The main brush of a robot vacuum is a hollow core with blades and bristles. This piece closes one end and takes the drive. Distances count outward from the core's end face.
- Core: ABS, 22 mm outside, bore 15.4 mm at the mouth, narrowing by 0.6 degrees a side.
- Drive socket: 6.5 mm square, mouth at 2.8 mm, bottom at 7.0 mm.
- The frame's end wall, with a 17.6 mm hole for the drive, leans in by its draft and begins at about 2.4 mm where it is nearest.
- 1,200 rpm; 0.06 N m, 0.19 N m in a jam.
- The owner frees the roller by sliding it no more than 4 mm endwise.
- Dust and hair; 60,000 a year.

The 4 mm of slide limits how deep the drive may engage. A square peg that reaches 6.2 mm from the core enters the socket by 3.4 mm and keeps 0.8 mm from its bottom. It is 6.2 mm across with rounded corners and 1 degree of taper, so it finds the socket easily. In a jam its torsion is about 190 / (0.208 × 6.1³) = 4 MPa, so plain ABS will do, and it glues well to the ABS core.

A 7 mm sleeve enters the bore with 0.08 mm of play on the diameter at its mouth, for the glue. There 0.19 N m means only 25 N round the joint. The flange, 24 mm across and 2 mm thick, covers the core's end and leaves about 0.4 mm to the frame at the tightest place.

It is injection moulded and fed through the peg. The sleeve is hollow, and a 3 mm core runs up into the peg, so no section is thick enough to sink.

The part in CadQuery (millimetres):

```python
"""Roller drive end."""

import cadquery as cq

DRAFT = 0.6  # hidden faces over 3 mm high
CORE_D = 22

# flange and coupling ring
end = (
    cq.Workplane("XZ")
    .polyline([
        (0, 0), (5.7, 0), (5.8, -7), (7.2, -7), (7.55, -6.6), (7.66, 0),
        (CORE_D / 2 + 1, 0), (CORE_D / 2 + 1, 2), (0, 2),
    ])
    .close()
    .revolve(360, (0, 0, 0), (0, 1, 0))
)

# square drive
square = cq.Sketch().rect(6.2, 6.2).vertices().fillet(0.8)
drive = cq.Workplane("XY", origin=(0, 0, 2)).placeSketch(square).extrude(6.2 - 2, taper=1)

# blind bore
bore = cq.Workplane("XY").circle(3 / 2).extrude(4.5, taper=DRAFT)

result = end.union(drive).cut(bore)
```
